The nose structure of a six-rotor spraying drone carries three arms and the electronics, and passes lift into two 40 mm square rails. From a ground datum under the rotor centre (x left, y aft, z up), the arm faces centre on (0, -226, 513), heading forward, and (±173, -146, 537), heading 23.5° forward of sideways; all arms rise 3°. Each face takes four M5 on 33 × 40 mm, two 5 mm pips and a cable passage; the pattern is rolled 90° in front and 10° at the sides. The rails end near y = -114 at x = ±140, underside z = 497, with M5 screws at x = ±129, y = -101, -54 and -36. A plate closes the underside at z = 474, a 196 × 76 mm board hangs inside, and boards of 84 × 58 and 92 × 58 mm lie on top under a canopy. The deck also carries a camera, on M3 screws at (±44, -206), and two antennas, on M10 studs at (±149, -146); a radio hangs inside the back wall on M3 screws at x = ±22, z = 505. Cables run down the outside of that wall, and the tank's shoulder stands behind them at y = -100. Rotors lift 132 N each, 723 mm from the side faces and 463 from the front one. Rain, spray; 10,000 yearly.

Three angled faces, two rail seats and dozens of screw points in one piece call for a die casting in A380. I let the outer walls lean 3°: that is the arms' rise and also the draft, so the hinge faces leave the die at the right angle.

The tub is open below, which frees the core and lets the power board in. Walls are 2 mm, but 7 mm behind the hinges. There 132 × 0.723 = 95 N m acts on screw rows 40 mm apart, about 1.2 kN a screw, and M5 needs that depth of thread. The back wall is thickened where the rails meet it.

Two ribbed lugs reach back under the rails to y = -24, so that the screws spread the bending over 65 mm; a cast pip locates each rail. On the deck, raised rims keep water out of the cable holes. The central 20 mm vent is drilled where the sprue stood.

The part in FreeCAD (millimetres):

```python
"""Front frame."""

import math
import FreeCAD as App
import Part
from FreeCAD import Vector

DRAFT = 1
CAST_DRAFT = 1.5
PITCH = {3: 0.5, 4: 0.7, 5: 0.8, 6: 1}
CLEAR = {3: 3.4, 4: 4.5, 5: 5.5, 6: 6.6}
SIDE_X, SIDE_Y, END_Y = 835, 434, 688
HIGH_Z, MID_Z = 575, 537
FRONT_ARM, SHORT_ARM, DIHEDRAL = 678, 418, 3
FRONT_SWEEP = 23.5
FRONT_LEAN = 10
# motor, heading, length, roll
FRONT = ((0, -END_Y, MID_Z), -90, SHORT_ARM, -90)
FRONT_LEFT = ((SIDE_X, -SIDE_Y, HIGH_Z), -FRONT_SWEEP, FRONT_ARM, FRONT_LEAN)
FRONT_RIGHT = ((-SIDE_X, -SIDE_Y, HIGH_Z), 180 + FRONT_SWEEP, FRONT_ARM, 180 - FRONT_LEAN)
FLANGE_X = -45
FLANGE_T = 4.5
PIP_D, PIP_H, FLANGE_PIPS = 5, 2.4, [(2.5, z) for z in (-20, 20)]
FLANGE_BOLTS = [(y, z) for y in (-14, 19) for z in (-20, 20)]
LEAD_HOLE = 19
PAD_HOLE = 24
RAIL_X = 140
RAIL_Z = 517
RAIL = 40
RAIL_BOTTOM = RAIL_Z - RAIL / 2
FRAME_WALL, PAD_WALL, LUG_W, LUG_WALL, RAIL_HOLE_DEPTH = 2, 7, 22, 3.5, 15
TANK_GUIDE_X, TANK_GUIDE_Y, TANK_GUIDE_TOP = 10, -100, 570
NOSE_Z, NOSE_TOP, NOSE_BACK = 474, 577, -112
NOSE_RAIL_SCREWS = [(129, -101), (129, -54), (129, -36)]
NOSE_PIP = (129, -78)
LUG_RIB = 4
LUG_FLARE = 26
LUG_FLARE_Y = -92
RAIL_PORT = (137, 182)
RAIL_PORT_D = 25
BELLY_FRONT_Y, PAD_SCREW_X = -223.5, 24  # the belly plate ties the foot of the front arm's pad to the other walls
BELLY_SCREWS = [(110, -116), (158, -116), (104, BELLY_FRONT_Y), (PAD_SCREW_X, BELLY_FRONT_Y)]
POST_H = 7
POWER_AT = (0, -172)
POWER_HOLES = [(x, y) for x in (-93, 22, 93) for y in (-33, 33)]
FLIGHT_AT = (46, -160)
FLIGHT_HOLES = [(x, y) for x in (-37, 37) for y in (-24, 24)]
SPRAY_AT = (-52, -164)
SPRAY_HOLES = [(x, y) for x in (-41, 41) for y in (-24, 24)]
POWER_BACK, DECK_BOARD_Z = NOSE_TOP - FRAME_WALL - POST_H, NOSE_TOP + POST_H
DECK_PORTS = [(112, -168), (-112, -168)]
DECK_VENT, DECK_VENT_D = (0, -162), 20
CANOPY_SCREWS = [(x, y) for x in (-136, 136) for y in (-125, -184)]
SEAL_GAP = 1.5
CANOPY_Z = NOSE_TOP + SEAL_GAP
CAMERA_Y = -210
CAMERA_SCREW_X = 44
RTK_AT = (149, -146)
RTK_D = 30
RADIO_Z = 505
RADIO_SCREW_X = 22
X = Vector(1, 0, 0)
Y = Vector(0, 1, 0)
Z = Vector(0, 0, 1)
DOWN = Vector(0, 0, -1)
SIDES = (1, -1)


def tan(degrees):
    return math.tan(math.radians(degrees))


def spot(place, x=0, y=0, z=0):
    return place.multVec(Vector(x, y, z))


def way(place, x=0, y=0, z=0):
    return place.Rotation.multVec(Vector(x, y, z))


def both_sides(points):
    return [*points, *((-x, y) for x, y in reversed(points))]


def root_place(arm):
    motor, heading, length, roll = arm
    motor_place = App.Placement(Vector(*motor), App.Rotation(Z, heading) * App.Rotation(Y, -DIHEDRAL))
    return motor_place * App.Placement(Vector(-length, 0, 0), App.Rotation())


def hinge_place(arm):
    return root_place(arm) * App.Placement(Vector(0, 0, 0), App.Rotation(X, arm[3]))


BACK_WALL = App.Placement(Vector(0, NOSE_BACK - (RADIO_Z - NOSE_Z) * tan(DIHEDRAL), RADIO_Z), App.Rotation(X, DIHEDRAL - 90))


def bore(at, along, d, depth):
    """A jig-drilled hole with the drill's point."""
    straight = depth - 0.3 * d
    point = Part.makeCone(d / 2, 0, 0.3 * d, at + along * straight, along)
    return Part.makeCylinder(d / 2, straight, at, along).fuse(point)


def tapped(at, along, size, length, depth=None):
    """A drilled hole with its thread plain at the major diameter."""
    depth = depth or length + 3 * PITCH[size] + 0.3 * size
    return bore(at, along, size - PITCH[size], depth).fuse(Part.makeCylinder(size / 2, length, at, along))


def inset(points, by):
    """The polygon with each side moved inward; by is one size, or one for each side."""
    by = by if isinstance(by, list) else [by] * len(points)
    corners = [Vector(x, y, 0) for x, y in points]
    sides = list(zip(corners, corners[1:] + corners[:1]))
    hand = math.copysign(1, sum(a.cross(b).z for a, b in sides))
    lines = []
    for (a, b), d in zip(sides, by):
        n = Z.cross(b - a).normalize() * hand
        lines.append((n, n.dot(a) + d))
    return [((c * n.y - d * m.y) / m.cross(n).z, (d * m.x - c * n.x) / m.cross(n).z) for (m, c), (n, d) in zip(lines[-1:] + lines[:-1], lines)]


def outline(points, z, radius=0, by=0):
    """The counter-clockwise polygon at height z with its corners rounded, then moved inward."""
    corners = [Vector(x, y, z) for x, y in inset(points, by)]
    if not radius:
        return Part.makePolygon(corners + corners[:1])
    arcs = []
    for a, c, b in zip(corners[-1:] + corners[:-1], corners, corners[1:] + corners[:1]):
        u, v = (a - c).normalize(), (b - c).normalize()
        r = radius - by if v.cross(u).z > 0 else radius + by
        half = u.getAngle(v) / 2
        reach = r / math.tan(half)
        middle = c + (u + v).normalize() * (r / math.sin(half) - r)
        arcs.append((c + u * reach, middle, c + v * reach))
    edges = []
    for arc, following in zip(arcs, arcs[1:] + arcs[:1]):
        edges += [Part.Arc(*arc).toShape(), Part.makeLine(arc[2], following[0])]
    return Part.Wire(edges)


def oblong(width, depth, x, y):
    return [(x + i * width / 2, y + j * depth / 2) for i, j in ((-1, -1), (1, -1), (1, 1), (-1, 1))]


def drafted(points, z0, z1, radius, taper):
    """The plan at z0, drawn in toward z1; a negative taper widens it."""
    by = abs(z1 - z0) * tan(taper)
    return Part.makeLoft([outline(points, z0, radius), outline(points, z1, radius, by)], True, True)


def posts(points, z0, z1, d, draft):
    """Round bosses or holes from each start; a positive draft narrows them."""
    length = abs(z1 - z0)
    return [Part.makeCone(d / 2, d / 2 - length * tan(draft), length, Vector(x, y, z0), Vector(0, 0, z1 - z0)) for x, y in points]


def pad_corner(arm, across_by, z):
    """Plan point of the face that a hinge base is bolted to, at height z, across_by to the arm's left."""
    place = root_place(arm)
    centre, up = spot(place, FLANGE_X, across_by), way(place, z=1)
    point = centre + up * ((z - centre.z) / up.z)
    return (point.x, point.y)


def pad_bores(arms):
    places = [hinge_place(a) for a in arms]
    return [*(bore(spot(p, FLANGE_X), way(p, -1), PAD_HOLE, PAD_WALL + 8) for p in places),
            *(bore(spot(p, FLANGE_X, y, z), way(p, -1), PIP_D, PAD_WALL + 3) for p in places for y, z in FLANGE_PIPS),
            *(tapped(spot(p, FLANGE_X, y, z), way(p, -1), 5, PAD_WALL + 2, PAD_WALL + 5) for p in places for y, z in FLANGE_BOLTS)]


def tub(plan, z0, z1, radius):
    """The plan at z0, drawn in at the angle of the hinge faces up to z1."""
    return drafted(plan, z0, z1, radius, DIHEDRAL)


def moved(points, by):
    return [(x + by[0], y + by[1]) for x, y in points]


NOSE_FRONT = pad_corner(FRONT, 0, NOSE_Z)[1]
NOSE_PLAN = both_sides([(118, NOSE_FRONT), pad_corner(FRONT_LEFT, -36, NOSE_Z), pad_corner(FRONT_LEFT, 30, NOSE_Z), (170, NOSE_BACK)])
POWER_POSTS = moved(POWER_HOLES, POWER_AT)
DECK_POSTS, FLIGHT_SPOTS = moved(SPRAY_HOLES, SPRAY_AT), moved(FLIGHT_HOLES, FLIGHT_AT)
CAMERA_SCREWS = [(s * CAMERA_SCREW_X, CAMERA_Y + 4) for s in SIDES]
DECK_SCREWS = CANOPY_SCREWS + CAMERA_SCREWS + FLIGHT_SPOTS
RTK_SPOTS, RTK_SEAT_Z = both_sides([RTK_AT]), NOSE_TOP - LUG_WALL
DECK_INSIDE = NOSE_TOP - FRAME_WALL
WALL_PORTS = [spot(BACK_WALL, s * RAIL_PORT[0], RADIO_Z - RAIL_Z) for s in SIDES]
NOSE_BORES = [bore(Vector(*DECK_VENT, DECK_BOARD_Z + 0.5), DOWN, DECK_VENT_D, 17),
              *pad_bores([FRONT, FRONT_LEFT, FRONT_RIGHT]),
              *(bore(p, way(BACK_WALL, z=-1), RAIL_PORT_D, PAD_WALL + 9) for p in WALL_PORTS),
              *(tapped(Vector(x, y, RAIL_BOTTOM), DOWN, 5, 12, RAIL_HOLE_DEPTH) for x, y in both_sides(NOSE_RAIL_SCREWS)),
              *(tapped(Vector(x, y, NOSE_Z), Z, 3, 8) for x, y in both_sides(BELLY_SCREWS)),
              *(tapped(Vector(x, y, POWER_BACK), Z, 3, 5.5, 7.6) for x, y in POWER_POSTS),
              *(tapped(Vector(x, y, DECK_BOARD_Z), DOWN, 3, 5.5, 7.6) for x, y in DECK_POSTS),
              *(tapped(Vector(x, y, NOSE_TOP), DOWN, 3, 7.5) for x, y in FLIGHT_SPOTS),
              *(tapped(Vector(x, y, CANOPY_Z), DOWN, 3, 9) for x, y in CANOPY_SCREWS + CAMERA_SCREWS),
              *(bore(spot(BACK_WALL, s * RADIO_SCREW_X), way(BACK_WALL, z=-1), CLEAR[3], 5) for s in SIDES)]


def nose_lug(side, wall, front=0):
    """A foot that reaches back under a rail, and spreads toward its root."""
    x, y = NOSE_RAIL_SCREWS[-1]
    inner, outer, back, root = x - LUG_W / 2, x + LUG_W / 2, y + 12, NOSE_BACK - 14
    plan = [(side * u, v) for u, v in ((inner, root), (outer + LUG_FLARE, root), (outer, LUG_FLARE_Y), (outer, back), (inner, back))]
    return drafted(inset(plan, [front, *[wall] * 4])[::side], NOSE_Z, RAIL_BOTTOM - wall, 7 - wall, DIHEDRAL - 1)


def front_frame_casting():
    walls = [FRAME_WALL, PAD_WALL, FRAME_WALL, FRAME_WALL, FRAME_WALL, PAD_WALL, FRAME_WALL, FRAME_WALL]
    pad = drafted(oblong(60, 40, 0, NOSE_FRONT), NOSE_Z, NOSE_TOP, 0, -CAST_DRAFT)
    # the wall that takes a rail's bending
    pad = pad.fuse([drafted(oblong(72, 24, side * (RAIL_X + 3), NOSE_BACK), NOSE_Z, NOSE_TOP, 0, -CAST_DRAFT) for side in SIDES])
    pad = pad.cut(tub(inset(NOSE_PLAN, PAD_WALL), NOSE_Z, NOSE_TOP + 20, 0))

    room = tub(inset(NOSE_PLAN, walls), NOSE_Z, DECK_INSIDE, 7).cut(pad)
    room = room.fuse([nose_lug(side, LUG_WALL, 13) for side in SIDES]).removeSplitter()
    (x, y), start = NOSE_RAIL_SCREWS[-1], NOSE_BACK - 3
    ribs = [drafted(oblong(LUG_RIB, y + 10 - start, side * x, (y + 10 + start) / 2), RAIL_BOTTOM, NOSE_Z, 1.5, DRAFT) for side in SIDES]
    for solids in (
        ribs,
        posts(both_sides(BELLY_SCREWS), NOSE_Z, DECK_INSIDE, 7, -DRAFT),
        posts(both_sides(NOSE_RAIL_SCREWS), RAIL_BOTTOM, RAIL_BOTTOM - 9, 10.5, 3),
        posts(POWER_POSTS, DECK_INSIDE, POWER_BACK, 7, 3),
        posts(DECK_SCREWS, DECK_INSIDE, DECK_INSIDE - 4, 7, 3),
        posts(RTK_SPOTS, DECK_INSIDE, RTK_SEAT_Z, RTK_D, 10),
    ):
        room = room.cut(solids)

    # they keep the tank off the cables on the back wall
    y, z = TANK_GUIDE_Y - 13, TANK_GUIDE_TOP
    slope = [Vector(-20, y - 16, z + 20), Vector(-20, y + 24, z - 30), Vector(-20, y + 24, z + 20)]
    above = Part.Face(Part.makePolygon(slope + slope[:1])).extrude(Vector(40, 0, 0))
    guides = [drafted(oblong(5.4, 40, side * TANK_GUIDE_X, TANK_GUIDE_Y - 20), NOSE_Z, TANK_GUIDE_TOP, 0, DRAFT).cut(above) for side in SIDES]

    # the top edge has a chamfer of 1, measured along the deck and down the wall
    rim = NOSE_TOP - math.cos(math.radians(DIHEDRAL))
    frame = Part.makeLoft([outline(NOSE_PLAN, NOSE_Z, 9),
                           outline(NOSE_PLAN, rim, 9, (rim - NOSE_Z) * tan(DIHEDRAL)),
                           outline(NOSE_PLAN, NOSE_TOP, 9, (NOSE_TOP - NOSE_Z) * tan(DIHEDRAL) + 1)], True, True)
    frame = frame.fuse([nose_lug(side, 0) for side in SIDES] + guides).removeSplitter()
    frame = frame.cut(room)
    for solids in (
        posts(DECK_POSTS, NOSE_TOP, DECK_BOARD_Z, 7, 3),
        posts(CANOPY_SCREWS + CAMERA_SCREWS, NOSE_TOP, CANOPY_Z, 7, 5),  # they limit the seal's squeeze
        posts(both_sides([NOSE_PIP]), RAIL_BOTTOM, RAIL_BOTTOM + PIP_H, PIP_D - 0.05, 3),
        posts([*DECK_PORTS, DECK_VENT], NOSE_TOP, DECK_INSIDE + FLANGE_T, DECK_VENT_D + 7, 5),  # rims keep water out of the openings
    ):
        frame = frame.fuse(solids)
    frame = frame.removeSplitter()
    for solids in (
        posts([DECK_VENT], NOSE_TOP, DECK_BOARD_Z, DECK_VENT_D + 3, -6),
        posts(DECK_PORTS, DECK_INSIDE, DECK_BOARD_Z, LEAD_HOLE, -3),
        posts([DECK_VENT], DECK_INSIDE, NOSE_TOP, DECK_VENT_D / 2, 8),
        posts(RTK_SPOTS, DECK_INSIDE, NOSE_TOP, 10.3, -3),
        posts(RTK_SPOTS, DECK_INSIDE, RTK_SEAT_Z, 10.3, -3),
    ):
        frame = frame.cut(solids)
    return frame


result = front_frame_casting().cut(NOSE_BORES).removeSplitter()
Part.show(result)
```
